The shutter of a fertilizer spreader's outlet runs flat in a plastic track beneath the hopper floor. Positions are in mm behind the upright shaft (x) and to the right of it (y).

- Track: 62.6 wide, 1.6 deep, open at the rear.
- Outlet to close: x 15 to 36, y ±26. No rubber seal; granules must not leak when shut.
- Travel: 25.2 mm rearward, from shut to fully clear.
- It is driven by a crank finger, a 12 mm disc 1.9 thick, standing upright through it at y 18 to 19.9. The disc's centre is at x 70.2 when shut, and it rocks about 23 degrees each way as it moves.
- Pull: up to about 65 N.
- Salt, fertilizer and grit rub on it constantly.
- Yearly need: 30,000.

Grit would soon scrape off a zinc or paint coating, so the slide is bare 304 stainless sheet. At 1.21 mm thick it has about 0.4 mm of play in the 1.6 mm track, enough for dust to pass.

It is 62 mm wide and 70.7 mm long. Shut, its front edge lies 3.5 mm ahead of the outlet and its sides overlap by 5 mm, and that overlap does the sealing. Fully open, the edge stands 0.7 mm behind the outlet.

The finger works in a slot of 12.2 x 3.4 mm. A slot only 0.2 mm longer than the disc keeps the gate's setting true, while the looser width lets the crank stand slightly off line. About 6 mm of metal remains behind the slot. The piece is flat with square-cut edges, so one die pierces and blanks it, and tumbling takes off the burr.

CAD program (FreeCAD, mm):

```python
"""Slide."""

import math
import FreeCAD as App
import Part
from FreeCAD import Vector


def polar(radius, angle):
    return Vector(radius * math.cos(math.radians(angle)), radius * math.sin(math.radians(angle)), 0)


def slant(x, z, angle):
    """A frame whose X rises at this angle toward the rear."""
    return App.Placement(Vector(x, 0, z), App.Rotation(Vector(0, 1, 0), -angle))


def facing(point, way, x_dir):
    """A frame at the point whose Z points this way."""
    return App.Placement(point, App.Rotation(x_dir, way.cross(x_dir), way, "ZXY"))


def spot(frame, point):
    return frame.multVec(point)


UP = Vector(0, 0, 1)
DOWN = Vector(0, 0, -1)
RIGHT = Vector(0, 1, 0)
TUBE = 22
HANDLE_WALL = 2
SHEET = 1.9
PLATE = 3.04
WASHER_T = 1.6
PLAY = 0.2
FRAME_SLOPE = 60
DIAGONAL = slant(0, 0, FRAME_SLOPE)
CROSSBAR_UP, CROSSBAR_BACK = 81, 3
CROSSBAR = spot(DIAGONAL, Vector(CROSSBAR_UP, 0, -CROSSBAR_BACK))
FOOT_REAR = 93
FOOT_TOP = CROSSBAR.z + TUBE / 2 + PLATE
LOWER_SLOPE, UPPER_SLOPE, KNEE, UPPER_RUN = 73, 52, 358, 202
LOWER = slant(FOOT_REAR - 1, FOOT_TOP - PLATE, LOWER_SLOPE)
UPPER = LOWER * slant(KNEE, 0, UPPER_SLOPE - LOWER_SLOPE) * App.Placement(Vector(UPPER_RUN, 0, 0), App.Rotation())
STRAP_Y = TUBE / 2 + 2 * HANDLE_WALL
FLOOR_Z = 216
FUNNEL = (FLOOR_Z, 55, 52, 12), (283, 86, 151, 46)
PIVOT_UP, PIVOT_FORE = 61, 23
GAUGE = UPPER * facing(Vector(PIVOT_UP, STRAP_Y, PIVOT_FORE), RIGHT, UP)
ROD_SLOT_X = 44
LEVER_PIN_R = 42
LEVER_CRANK = 36
LEVER_SHUT = -20
LEVER_POSE = -7
LEVER_Z = SHEET + 2 * WASHER_T
LINK_L = 30
LINK_Z = LEVER_Z - PLAY - SHEET
SLIDE_T = 1.21
SLIDE_W = 62
SLIDE_FRONT = 11.5
CRANK_Y = STRAP_Y + LINK_Z
FUNNEL_SLOPE = math.degrees(math.atan2(FUNNEL[1][0] - FLOOR_Z, FUNNEL[1][1] - FUNNEL[0][1]))
BASE_UP = 40
BASE_OFF = 12
BASE = spot(slant(FUNNEL[0][1], FLOOR_Z, FUNNEL_SLOPE), Vector(BASE_UP, CRANK_Y - SHEET - PLAY / 2, -BASE_OFF))
CRANK_POSE, CRANK_R, CRANK_ANGLE, FINGER_L, FINGER_D = 19, 23.5, -52, 32.7, 12  # the finger's middle stays level with the slide or above it
CRANK = facing(Vector(BASE.x, CRANK_Y, BASE.z), RIGHT, DOWN) * App.Placement(Vector(0, 0, 0), App.Rotation(Vector(0, 0, 1), CRANK_POSE))
CRANK_PIN = polar(CRANK_R, CRANK_ANGLE)


def rod_pin(lever):
    """The rod's upper pin in the gauge's straight slot, at this angle of the lever."""
    pin = polar(LEVER_PIN_R, lever - LEVER_CRANK)
    return Vector(ROD_SLOT_X, pin.y - math.sqrt(LINK_L**2 - (ROD_SLOT_X - pin.x) ** 2), 0)


def finger_x(lever):
    """Where the crank's finger holds the slide, at this angle of the lever."""
    top, posed = (spot(CRANK.inverse() * GAUGE, rod_pin(a)) for a in (lever, LEVER_POSE))
    rod, reach = math.hypot(posed.x - CRANK_PIN.x, posed.y - CRANK_PIN.y), math.hypot(top.x, top.y)
    pin = math.atan2(top.y, top.x) % math.tau + math.acos((reach**2 + CRANK_R**2 - rod**2) / (2 * reach * CRANK_R))
    return spot(CRANK, polar(FINGER_L, math.degrees(pin) - CRANK_ANGLE)).x


def rounded_plate(x, y, length, width, radius):
    """A plate of the slide's thickness, centred on x and y, with round corners."""
    plate = Part.makeBox(length, width, SLIDE_T, Vector(x - length / 2, y - width / 2, 0))
    return plate.makeFillet(radius, [e for e in plate.Edges if e.BoundBox.ZLength > SLIDE_T / 2])


FINGER_SHUT = finger_x(LEVER_SHUT)
SLIDE_REAR = FINGER_SHUT + FINGER_D

finger_slot = rounded_plate(FINGER_SHUT, CRANK_Y + SHEET / 2, FINGER_D + PLAY, SHEET + 1.5, 0.6)

slide = rounded_plate((SLIDE_FRONT + SLIDE_REAR) / 2, 0, SLIDE_REAR - SLIDE_FRONT, SLIDE_W, 1.5).cut(finger_slot)

result = slide
Part.show(result)
```
